The front and right-hand walls of a winding machine's cabinet are to be one part. The door and all devices that the walls carry are on the other two, so these two need no openings. Wire dust and cut ends fall around them, and live parts lie behind.

- Frame: 472 mm along the front, 457 mm deep, 360 mm high, of 30 mm square tube with corner radii of 4 mm
- The table on top overhangs the frame by 1.5 mm on every side, with corner radii of 5 mm. The walls finish flush with it.
- The other two walls end 4 mm short of the frame's front left and back right edges, where the tube's radius begins.
- The frame is already welded when the walls go on.
- Load: at worst the wire's full pull of 200 N, along the front
- Volume: 50 a year

I make both walls from one sheet with a single bend. An L can be laid over the finished frame from its corner, and an error in a leg's length only shifts its free end; it doesn't stop the part from fitting.

Finishing flush with the table sets the thickness at 1.5 mm. DC01 folds and welds well, and laser and brake need no tool of their own for 50 a year. The pull is no concern: 200 N over 469.5 x 1.5 mm of front wall is 0.3 N/mm² in shear.

The bend is 5 mm outside, like the table's corner, and so 3.5 mm inside. That is tighter than the tube's 4 mm, so both legs lie flat on the frame.

The legs measure 469.5 and 454.5 mm. Each stops where the far upright's radius begins, so no edge stands free of the tube. Stitch welds from inside leave the outer faces clean before coating.

CAD program (OpenSCAD, mm):

```openscad
// Front shell.

$fn = 96;

cabinet_l = 475;
cabinet_w = 460;
cabinet_h = 360;
corner_r = 5;
sheet_t = 1.5;
tube_r = 4;
frame_l = cabinet_l - 2 * sheet_t;
frame_w = cabinet_w - 2 * sheet_t;
shell_trim = sheet_t + tube_r;  // the shells end where an upright's corner begins

module rounded_rectangle(l, w, r) {
    offset(r = r)
        square([l - 2 * r, w - 2 * r], center = true);
}

// Each shell has one bend, and is laid on the frame over that corner; they meet on the front left and the back right upright.
module shell_plan() {
    intersection() {
        difference() {
            rounded_rectangle(cabinet_l, cabinet_w, corner_r);
            rounded_rectangle(frame_l, frame_w, corner_r - sheet_t);
        }
        translate([shell_trim, -shell_trim])
            square([cabinet_l, cabinet_w], center = true);
    }
}

linear_extrude(height = cabinet_h, center = true)
    shell_plan();
```
